We need 1.08 million of these a year, two for each wound tooth of a servo motor. The part keeps enamelled wire, 0.8 mm thick and fed from a 200 V drive, off the steel of the tooth. The winding may reach 120 °C and is later potted in epoxy.

Take the motor's axis and the tooth's centre line as datum. The tooth is 50 mm long and 8.5 mm wide. Its flank runs from radius 24.7 to 32.2 mm, with corners of 0.5 mm radius at both ends. The winding needs 7.0 mm between the liner's sides. At each end of the steel sits a plastic saddle, 8.5 mm wide and 2.9 mm high, flush with the flank. Neighbouring teeth meet on planes at 20° to the centre line, and must slide past each other along the axis after winding, each with its liners in place.

Polyester film stands 130 °C, and 0.25 mm of it leaves exactly the 7.0 mm that the winding needs in a 7.5 mm slot. A steel-rule die cuts a flat strip, which is folded over a hot form into a channel.

The two legs differ because the slot is a wedge. Measured from the flank, the joint plane is 4.7 mm away at the inner end and 7.5 mm at the outer end. Legs of 4.4 and 7.05 mm stop 0.3 to 0.4 mm short of it, so wound neighbours can slide together.

The outside of each fold has a radius of 0.55 mm, which clears the steel's 0.5 mm corner. The liner is 54 mm long. It stands 2 mm out of the steel at both ends and laps the plastic saddles, so no bare edge of steel faces the wire where it turns.

The model, in OpenSCAD:

```openscad
// Slot liner. A channel along z; its back lies on y = 0.
//
// y = 0 is the tooth's flank, 4.25 from its centre line. x runs outward from the flank's middle,
// 28.45 from the motor's axis; z = 0 is the middle of the tooth's length.

$fn = 96;
eps = 0.01;

LAYERS = 100;
SHEET_T = 0.5;
SLOT_IN = 24.7;
SLOT_OUT = 32.2;
LINER_T = 0.25;
LINER_R = 0.3;
LINER_LEGS = [4.4, 7.05];
LINER_LAP = 2;  // it stands out of the stack at both ends, over the insulators
STACK_L = LAYERS * SHEET_T;

half = (SLOT_OUT - SLOT_IN) / 2;
short = LINER_LEGS[0];
long = LINER_LEGS[1];
bend = LINER_R + LINER_T;  // from the outer faces to the centre of each bend

// A filled channel with bottom corners of radius r about the bends' centres
module trough(r, top) {
    hull()
        for (side = [-1, 1])
            translate([side * (half - bend), bend]) {
                circle(r);
                translate([-r, 0]) square([2 * r, top - bend]);
            }
}

module liner() {
    linear_extrude(height = STACK_L + 2 * LINER_LAP, center = true)
        difference() {
            trough(LINER_R + LINER_T, long);
            trough(LINER_R, long + eps);
            // the short leg's end
            translate([-half - eps, short])
                square([LINER_T + 2 * eps, long - short + eps]);
        }
}

liner();
```
